Needed: 50,000 a year of a thin shaft that is a servo output's lower journal, the axle of a loose gear and the drive of a position sensor. The datum is the top face of the bush it runs in, z up.
- Bush: 1.5 mm bore down to z -3.15, top face 2.2 mm across. It takes a 45 N push from the shaft and 75 N sideways, acting about 0.65 mm below the face.
- Loose gear: 1.525 mm bore, from z 0.4 to 3.1. It must not rub on the bush.
- Output gear: socket from z 3.25 to 7.0, round 1.49 mm for 2.4 mm, then a D with its flat 0.5 mm from the axis, pressed on.
- Sensor hub: the same D, from z -6.45 to about -5.15, pushed on from below.
- Sensor and output must turn together without play.
- Assembled by hand, so it should not matter which end goes down.

Bending sets the material. The 75 N acts 3.9 mm below the output's socket, and the section modulus at 1.485 mm diameter is 0.32 mm³, so the stress is about 910 MPa. Hardened 100Cr6 bears that and also gives a good running surface.

The shaft is 13.6 mm long, from the socket's floor to just past the sensor's hub. A collar in the middle, 2.2 x 0.4 mm, stands on the bush. It takes the push and carries the loose gear clear of the bush. Heading upsets the collar from wire, where turning would cut the whole length down from thicker bar.

After hardening, the shaft is ground round and a flat 1.8 mm long is ground at each end, 0.5 mm from the axis. Both flats face the same way and the two halves are alike, so either end can go down. Chamfers of 0.3 mm lead it into its holes.

CAD program (build123d, mm):

```python
"""Sensor shaft. Its origin is its middle, 0.2 mm above the top face of the bush."""

from build123d import *

BUSH_BORE = 1.5
BUSH_PLAY = 0.015
SHAFT_D = BUSH_BORE - BUSH_PLAY
SHAFT_LENGTH, SHAFT_POINT, FLAT_X, FLAT_LENGTH = 13.6, 0.3, 0.5, 1.8
SHAFT_COLLAR_D, SHAFT_COLLAR = 2.2, 0.4

with BuildPart() as shaft:
    Cylinder(SHAFT_D / 2, SHAFT_LENGTH)
    chamfer(shaft.edges().filter_by(GeomType.CIRCLE), SHAFT_POINT)
    Cylinder(SHAFT_COLLAR_D / 2, SHAFT_COLLAR)
    with Locations(*[(FLAT_X, 0, end * SHAFT_LENGTH / 2) for end in (-1, 1)]):
        Box(SHAFT_D, SHAFT_D, 2 * FLAT_LENGTH, align=(Align.MIN, Align.CENTER, Align.CENTER), mode=Mode.SUBTRACT)

result = shaft.part
```
